A toy robot's red leg shell has a black knee panel, which must stay on and keep its colour when scraped.

Sizes are in mm: x from the robot's middle toward its right, z up from the floor, y to the rear from the plane where the body's front and rear shells meet.
- The leg's pocket is 0.6 deep. Its outline passes through (x, z) 16.0, 39.1; 16.0, 44.0; 16.4, 47.8; 19.4, 49.7; 25.0, 49.5; 27.1, 48.4; 28.3, 44.8; 29.4, 40.8.
- At z 45 the leg's outside lies at y −29.8 (x 16), −29.1 (x 22) and −26.0 (x 29), and moves back 0.05 per mm of height.
- Two holes of 2.16 run along y through the shell at (19.3, 43.5) and (25, 44.5). They end on flat faces about 3 and 4 behind the outside.
- It should look like a joint with a round pivot.
- Nothing may come loose in a child's hands.
- 100,000 a year.

A painted knee would wear red at the first skirting board, so this is a separate piece, injection moulded in black ABS. It fills the pocket with 0.12 mm of play a side and follows the leg's curve underneath, 0.04 mm off the pocket's floor.

The face stands 0.35 mm proud at its rim and rounds up to 0.9 mm. With the part in the pocket that makes about 1.5 mm of plastic, enough to fill easily. The pivot is a button on the face, 1 mm higher at its centre, with a ring groove round it.

Two pegs of 2 mm go through the shell's holes. They are moulded long and headed over hot to 3.4 mm on the flat faces inside, so no screw shows and a child can't pick the piece off. Pegs, button and face all draw along y, so a plain two-part mould makes it.

The model, in build123d:

```python
"""Knee patch right, in its place on the robot and with its pegs headed.

Here x grows toward the robot's left, so the piece lies at negative x; y and z run as in the brief.
"""

import math
from bisect import bisect
from functools import cache
from build123d import *

WALL = 2.0
CORE_TAPER = 0.01  # of the pegs, about 0.6 degrees
SKIN_DRAFT = 2.0  # degrees, where a glossy shell meets its parting
SEAT_GAP = 0.04  # under trim that lies on a shell
POCKET = 0.6
LEAD_IN = 0.4  # on the points of the pegs as moulded
PEG_D, STAKE_D, STAKE_HEIGHT = 2.0, 3.4, 0.9  # the pegs and their staked heads
CLEFT_WIDTH = 24
SKIRT_Z = 3
SOLE = ((SKIRT_Z, 0, 49.3, (44.8, 41), (3, 3.3), -0.6, 0, (10, 6)), (13.8, 0, 49.3, (44.4, 40.7), (3, 3.3), 0, 0, (10, 6)))
SHINS = ((16, 0, 47.5, (41.8, 38.6), (3, 3.3), 0.2, 0, (9.8, 5.8)), (26, 0, 46.2, (37.8, 35.3), (3, 3.2), 1.5, 0.5, (8.5, 5)),
         (36, 0, 44.2, (34.3, 31.5), (3, 3.1), 3.8, 2, (7.2, 4)), (44.2, 0, 42, (32.6, 29), 3, 6.2, 4, (6.5, 3.4)))
KNEES = ((45.5, 0, 40.3, (31.7, 27.6), 3, 6.2, 4, (6.2, 3.2)), (58, 0, 40.2, (30.7, 26.9), 3, -1.5, 9, (5.2, 3)))
HIPS = ((61.7, 0, 36.7, (27.3, 24.8), (2.9, 3), 0, 7.5, (4.5, 2.6)), (69.5, 0, 34.7, (27, 24.5), (2.7, 3), 0.5, 5, (1.5, 1)))
BELLY = (HIPS[-1], (70.3, 0, 35.2, (29.3, 25.4), (2.55, 3), 0.5, 4.8, 0), (72.3, 0, 35.5, (31.6, 25.9), (2.45, 3), 0.5, 4.3, 0),
         (79, 0, 36, (35, 26.2), (2.25, 3), 1.5, 1, 0), (88, 0, 36.5, (36.3, 26.4), (2.2, 3), 2.5, -4.5, 0), (94.7, 0, 36.8, (35.3, 26), (2.2, 3), (3.8, 0), (-11.3, -7), 0))
CHEST = (BELLY[-1], (96.4, 0, 37.7, (35.3, 26.2), (2.55, 3), (3.6, 0), (-10.6, -6.5), 0), (100.5, 0, 39.3, (35, 26.4), (2.6, 2.95), (3, 0), (-8.5, -5), 0),
         (109.3, 0, 41.3, (34, 26.4), (2.6, 2.8), (1.5, 0), (-3.2, -2), 0), (119, 0, 41.5, (32.8, 26.2), (2.6, 2.8), 0, 0, 0), (126.5, 0, 40.6, (30.4, 25.3), (2.6, 2.8), 0, 0, 0),
         (131.3, 0, 39, (26.3, 23.3), (2.6, 2.7), 0, 0, 0), (134.2, 0, 35.2, (21.3, 19.8), 2.6, 0.3, 0, 0), (135.3, 0, 29, 15.5, 2.6, 0.5, 0, 0))
BODY = (SOLE, (SOLE[-1], (15.2, 0, 48.8, (43.7, 40.1), (3, 3.3), 0.1, 0, (10, 6)), SHINS[0]),
        SHINS, (SHINS[-1], (45.1, 0, 41.4, (32.3, 28.5), 3, 6.2, 4, (6.4, 3.3)), KNEES[0]),
        KNEES, (KNEES[-1], (60.4, 0, 39.2, (29.7, 26.3), 3, -1, 8.5, (5, 2.9)), HIPS[0]), HIPS, BELLY, CHEST)
KNEE_INNER = ((16.1, 39.2), (16.1, 44), (16.5, 47.7), (19.5, 49.6))
KNEE_OUTER = ((29.3, 40.9), (28.2, 44.8), (27, 48.3), (25, 49.4))
KNEE_BUTTON, KNEE_PEGS = (22, 44.6), ((19.3, 43.5), (25, 44.5))
FRONT, REAR = -1, 1


@cache
def half(runs, side):
    """The rows of one side of a skin."""
    return tuple(tuple(tuple(v[side == REAR] if isinstance(v, tuple) else v for v in (*row, 0, 0, 0)[:8]) for row in run) for run in runs)


@cache
def grown(runs, by):
    """A skin that is larger all round, or smaller."""
    rows = [row for run in runs for row in run]
    low, high, wide, deep = rows[0][0], rows[-1][0], max(r[2] for r in rows), max(r[3] for r in rows)
    return tuple(tuple((r[0] + by * (2 * r[0] - low - high) / (high - low), r[1], r[2] * (1 + by / wide), r[3] * (1 + by / deep), *r[4:]) for r in run) for run in runs)


@cache
def eased(rows, pitch=2.5):
    """Rows at even steps, on curves that pass through the given ones and never overshoot them."""
    steps = [math.hypot(b[0] - a[0], max(abs(b[1] - a[1]) + abs(b[2] - a[2]), abs(b[3] - a[3]))) for a, b in zip(rows, rows[1:])]
    rates = [[(v - u) / h for u, v in zip(a, b)] for a, b, h in zip(rows, rows[1:], steps)]
    slopes = [rates[0], *([2 * p * q / (p + q) if p * q > 0 else 0 for p, q in zip(a, b)] for a, b in zip(rates, rates[1:])), rates[-1]]
    out, count = [], max(round(sum(steps) / pitch), 3 * len(steps))
    for i in range(count + 1):
        s, k = i * sum(steps) / count, 0
        while k < len(steps) - 1 and s > steps[k]:
            s, k = s - steps[k], k + 1
        t, h = s / steps[k], steps[k]
        out.append(tuple((1 + 2 * t) * (1 - t) ** 2 * a + t * (1 - t) ** 2 * h * p + t * t * (3 - 2 * t) * b + t * t * (t - 1) * h * q
                         for a, b, p, q in zip(rows[k], rows[k + 1], slopes[k], slopes[k + 1])))
    return out


def lean(row):
    """How much of a row's superellipse lies behind the parting plane, so that its rim has draft."""
    return min((math.tan(math.radians(SKIN_DRAFT)) * row[3] / row[2]) ** (1 / (row[4] - 1)), 0.4)


def spot(row, x):
    """The point of a row at x, in front of the parting plane."""
    z, middle, wide, deep, n, drop, vee, cleft = row
    e, aside = lean(row), math.hypot(x - middle, 1)
    rise = (max(1 - abs((x - middle) / wide) ** n * (1 - e ** n), 0) ** (1 / n) - e) / (1 - e)
    rise -= cleft / deep * max(1 - aside / CLEFT_WIDTH, 0) ** 2
    return x, -deep * rise, z - drop * rise - vee * (1 - aside / math.hypot(wide, 1))


def section(row, cleft):
    """A row as a spline from rim to rim; its points crowd toward a cleft."""
    e, n = lean(row), row[4]
    rim = (1 - e ** n) ** (1 / n)
    shares = [k / 20 * (0.3 + 0.7 * abs(k) / 20) for k in range(-20, 21)] if cleft else [k / 8 for k in range(-8, 9)]
    turns = [s * math.atan2(rim, e) for s in shares]
    xs = [row[1] + row[2] / rim * math.sin(t) / (abs(math.sin(t)) ** n + math.cos(t) ** n) ** (1 / n) for t in turns]
    return Edge.make_spline([spot(row, x) for x in xs], parameters=shares)


@cache
def skin(runs, side=FRONT, by=0):
    """The solid between one side of a skin and the parting plane y = 0."""
    runs = grown(half(runs, side), by)
    sections = [[section(row, runs[0][0][7]) for row in eased(run)] for run in runs]
    faces = [Shell.make_loft([Wire([s]) for s in run]).face() for run in sections]
    ends = [sections[0][0], sections[-1][-1]]
    chords = [Edge.make_line(s @ 0, s @ 1) for s in ends]
    rim = [e for f in faces for e in f.edges() if abs((e @ 0.5).Y) < 1e-3]
    solid = Solid(Shell([*faces, *(Face(Wire([s, c])) for s, c in zip(ends, chords)), Face(Wire.combine(rim + chords, 1e-4)[0])]))
    return solid.mirror(Plane.XZ) if side == REAR else solid


def surface_y(run, x, z):
    """Where the front of a run lies at x and z."""
    rows = eased(half((run,), FRONT)[0], 0.8)
    k = min(max(bisect(rows, z, key=lambda row: spot(row, x)[2]), 1), len(rows) - 1)
    a, b = spot(rows[k - 1], x), spot(rows[k], x)
    return a[1] + (b[1] - a[1]) * (z - a[2]) / (b[2] - a[2])


def lifted(run, x, z, lift):
    """The point at x and z that stands a lift off the front of a run."""
    y = surface_y(run, x, z)
    slope = math.hypot(1, surface_y(run, x + 0.5, z) - surface_y(run, x - 0.5, z), (surface_y(run, x, z + 1) - surface_y(run, x, z - 1)) / 2)
    return Vector(x, y - lift * slope / math.hypot(1, slope / 4), z)


def curve(points):
    """A smooth line through points (x, z) of the parting plane."""
    return Edge.make_spline([(x, 0, z) for x, z in points], parameters=list(range(len(points))))


def pillow(run, first, second, foot, top, edge, capped=True):
    """A relief on the front of a run between two rows of points: foot high at its rim, rounding up to top over edge. It reaches far into the shell."""
    rails = curve(first), curve(second)
    length, count = rails[0].length, min(max(round(rails[0].length), 14), 44)
    round_up = lambda distance: 1 - (1 - min(distance / edge, 1)) ** 2.5
    spread = lambda n: [(k / n + (1 - math.cos(math.pi * k / n)) / 2 * 3) / 4 for k in range(n + 1)]
    grid = []
    for u in spread(count):
        a, b = (rail.position_at(u) for rail in rails)
        along = round_up(min(u, 1 - u) * length) if capped else 1
        grid.append([lifted(run, (p := a + (b - a) * v).X, p.Z, foot + (top - foot) * along * round_up(min(v, 1 - v) * (b - a).length)) for v in spread(12)])
    face = Face.make_surface_from_array_of_points(grid, tol=0.015)
    return Solid.extrude(face, (0, min(face.bounding_box().size.Y + top + 3, -face.bounding_box().max.Y - 0.5), 0))


def turned(profile, axis=Axis.Z):
    """A solid of revolution from points (radius, place along the axis)."""
    plane = Plane(axis.position, z_dir=axis.direction)
    return Solid.revolve(Face(Wire.make_polygon([plane.from_local_coords((r, 0, h)) for r, h in profile])), 360, axis)


def peg(x, z, y0, seat, staked):
    """A peg from y0 through its seat: headed when staked, and as moulded so much longer, with a point."""
    r, head = PEG_D / 2 - CORE_TAPER * (seat - y0), STAKE_D / 2
    more = STAKE_HEIGHT * (head / r) ** 2
    tip, thin = seat + more + LEAD_IN / 3, r - CORE_TAPER * more
    end = [(r, seat), (head, seat), (head, seat + STAKE_HEIGHT), (0, seat + STAKE_HEIGHT)] if staked else [(thin, tip - LEAD_IN), (thin - LEAD_IN, tip), (0, tip)]
    return turned([(0, y0), (PEG_D / 2, y0), *end], Axis((x, 0, z), (0, 1, 0)))


def peg_seats(run, pegs, inward):
    """Each peg's x and z, the y of the shell's outside there, and the y of the flat seat of its head."""
    return [(x, z, surface_y(run, x, z), round(max(lifted(run, x + dx, z + dz, -inward).Y for dx, dz in ((2, 0), (-2, 0), (0, 2), (0, -2))), 1)) for x, z in pegs]


KNEE_SEATS = peg_seats(KNEES, KNEE_PEGS, WALL + 0.7)


@cache
def make_knee_patch_left(staked=True):
    x, z = KNEE_BUTTON
    with BuildPart() as patch:
        add(pillow(KNEES, KNEE_INNER, KNEE_OUTER, 0.35, 0.9, 1.2))
        y = lifted(KNEES, x, z, 0.9).Y
        add(turned([(0, y - 1), (1, y - 0.9), (1.7, y - 0.55), (2.1, y - 0.8), (2.7, y - 0.75), (3.1, y + 1.5), (0, y + 1.5)], Axis((x, 0, z), (0, 1, 0))))
        add(Pos(0, POCKET - SEAT_GAP, 0) * skin(BODY), mode=Mode.SUBTRACT)
        add([peg(x, z, y - 0.2, seat, staked) for x, z, y, seat in KNEE_SEATS])
    return patch.part


staked = True
piece = make_knee_patch_left(staked)

with BuildPart() as other:
    mirror(piece, about=Plane.YZ)

result = other.part
```
